- Covers the left side of a delivery robot's cabin.
- Datum: robot centre on the floor; x outward, front toward -y.
- Outline: slightly bowed, x 210 in the middle and 208 at y ±169. It fills the height between a sill and a cap at z 936. The sill is at z 278 in the middle and falls 0.6° both ways, to z 276.2 at y ±169.
- Side plate: outer face at x 183, with 3.9 holes at y ±70, z 370 and 854.
- Uprights: out to x 203, at y -160 to -140 and 130 to 150.
- Front edge: closes the cabin inward to x 171. It carries a rigid PVC door track, solvent-cemented on, 16 wide and 314 high from z 278.
- No fixings visible from outside. Hands and luggage press on it.
- 2,000 yearly.

Hidden fixings mean that the screws must come from inside, through the side plate. Four bosses reach in to x 183 and take 3.5 mm tapping screws. Bosses, edge and panel in one piece point to injection moulding. ABS suits a large visible panel, and rigid PVC can be solvent-cemented to it.

The wall is 3 mm. On a panel about 657 mm high that alone would feel soft, so eight level ribs stand 12 mm inward, to x 195. They are 1.4 mm thick at the tip and 1.8 at the wall, 60% of its thickness, to limit sink marks outside. They end at y ±120, short of both uprights.

A 50 N push at mid-height first closes the 2 to 3 mm gap to the uprights, then bends the panel across the 270 mm between them. With six ribs only 6 mm deep, a strip 300 mm high would hold two of them there and have a second moment of area of about 1,090 mm⁴. With ABS at 2,200 MPa it would give 50 × 270³ / (48 × 2,200 × 1,090) = 8.5 mm. The full 12 mm, and two more ribs at z 580 and 645, raise the strip to about 5,300 mm⁴, and the same push bends it 50 × 270³ / (48 × 2,200 × 5,300) = 1.8 mm.

The bosses are 2.7 mm thick at their roots, where 60% of the wall, 1.8 mm, is the usual limit. Set straight on the 3 mm wall, they would leave sink marks that show where the screws are: the largest circle that fits into the section at the root would be 3.6 mm across. So each boss stands in a round pocket, 1 mm deep in the wall's inner face. This leaves a ring groove 1.5 mm wide round the root, and takes the screw's core 1 mm deeper. On the 2 mm of wall that remain, the circle is 2.9 mm across, no more than the plain wall.

Along the front edge a jamb turns inward to x 171 and gives the door track its seat. It thins from 3 mm to 2.2, 0.4 on each face, as draft, because the mould opens sideways. The lower edge slopes to follow the sill.

The model, in CadQuery:

```python
"""Left skin."""

from math import atan, cos, degrees, radians, sin, tan
import cadquery as cq

WIDTH, LENGTH, HEIGHT = 420, 490, 992
CORNER_X, CORNER_Y, CORNER_R = 138, 168, 70
WALL, SEAM, DRAFT = 3, 1, 0.6
LEAN = tan(radians(DRAFT))
SILL_Z = 278
SKIN_Y, JAMB_X = 169, 171
CAP_Z = 936
SHEET = 2
UPRIGHT = 20
UPRIGHT_X = 193
MID_Z = 612
PLATE_X = UPRIGHT_X - UPRIGHT / 2 - SHEET
SKIN_BOSSES = [(y, MID_Z + z) for z in (-242, 242) for y in (-70, 70)]
SIDES = (1, -1)
FAR = 300


def plan(inset):
    """The robot's plan: four bowed faces and round corners."""
    r = CORNER_R - inset
    a = 2 * atan((LENGTH / 2 - CORNER_R - CORNER_Y) / CORNER_X)
    b = 2 * atan((WIDTH / 2 - CORNER_R - CORNER_X) / CORNER_Y)
    nx, ny = CORNER_X + r * sin(a), CORNER_Y + r * cos(a)
    fx, fy = CORNER_X + r * cos(b), CORNER_Y + r * sin(b)
    sketch = cq.Workplane("XY").moveTo(-nx, ny)
    for s in SIDES:
        sketch = (
            sketch.threePointArc((0, s * (LENGTH / 2 - inset)), (s * nx, s * ny))
            .radiusArc((s * fx, s * fy), r)
            .threePointArc((s * (WIDTH / 2 - inset), 0), (s * fx, -s * fy))
            .radiusArc((s * nx, -s * ny), r)
        )
    return sketch.close()


def cabin_room(inset):
    return plan(inset).extrude(HEIGHT)


def boss_places():
    """The seats of the bosses, seen along the way into the wall."""
    return cq.Workplane("YZ", origin=(PLATE_X + SHEET, 0, 0)).pushPoints(SKIN_BOSSES)


def bosses(length, within):
    """Cored bosses for 3.5 tapping screws, that run from their seats into the wall."""
    core = boss_places().circle(1.4).extrude(length, taper=DRAFT)
    return boss_places().circle(3.6).extrude(length, taper=-DRAFT).cut(core).intersect(within)


def side_skin_form():
    """The solid behind the left skin; its lower edge follows the sill."""
    low = SILL_Z + SEAM / 2
    below = (
        cq.Workplane("YZ")
        .polyline([(0, low), (FAR, low - FAR * LEAN), (FAR, 0), (-FAR, 0), (-FAR, low - FAR * LEAN)])
        .close()
        .extrude(FAR, both=True)
    )
    return (
        cq.Workplane("XY")
        .polyline([(JAMB_X, 0.4 - SKIN_Y), (WIDTH / 2, -SKIN_Y), (WIDTH / 2 + 5, 0), (WIDTH / 2, SKIN_Y), (JAMB_X, SKIN_Y)])
        .close()
        .extrude(CAP_Z - SEAM / 2)
        .intersect(cabin_room(0))
        .cut(below)
    )


inside = SKIN_Y - WALL

# a jamb stays along the front edge
hollow = (
    cq.Workplane("XY")
    .polyline([(JAMB_X - 1, -inside - 0.4), (WIDTH / 2, -inside), (WIDTH / 2, FAR), (JAMB_X - 1, FAR)])
    .close()
    .extrude(HEIGHT)
    .intersect(cabin_room(WALL))
)

# ribs
ribs = cq.Workplane("XZ")
for z in (-315, -205, -95, -32, 33, 95, 205, 305):
    x, rib_z = WIDTH / 2 - 15, MID_Z + z
    ribs = (
        ribs.moveTo(x, rib_z - 0.7)
        .lineTo(x + 15, rib_z - 0.95)
        .lineTo(x + 15, rib_z + 0.95)
        .lineTo(x, rib_z + 0.7)
        .close()
    )
ribs = ribs.extrude(120, both=True).intersect(cabin_room(WALL - 0.5))

# pockets 1 deep in the wall, against sink marks at the bosses' roots
pockets = (
    boss_places()
    .circle(5.65)
    .extrude(26, taper=degrees(atan((5.65 - 5.35) / 26)))
    .intersect(cabin_room(WALL - 1))
)

skin = (
    side_skin_form()
    .cut(hollow)
    .union(ribs)
    .cut(pockets)
    .union(bosses(26, cabin_room(WALL - 1.5)))
)

result = skin
```
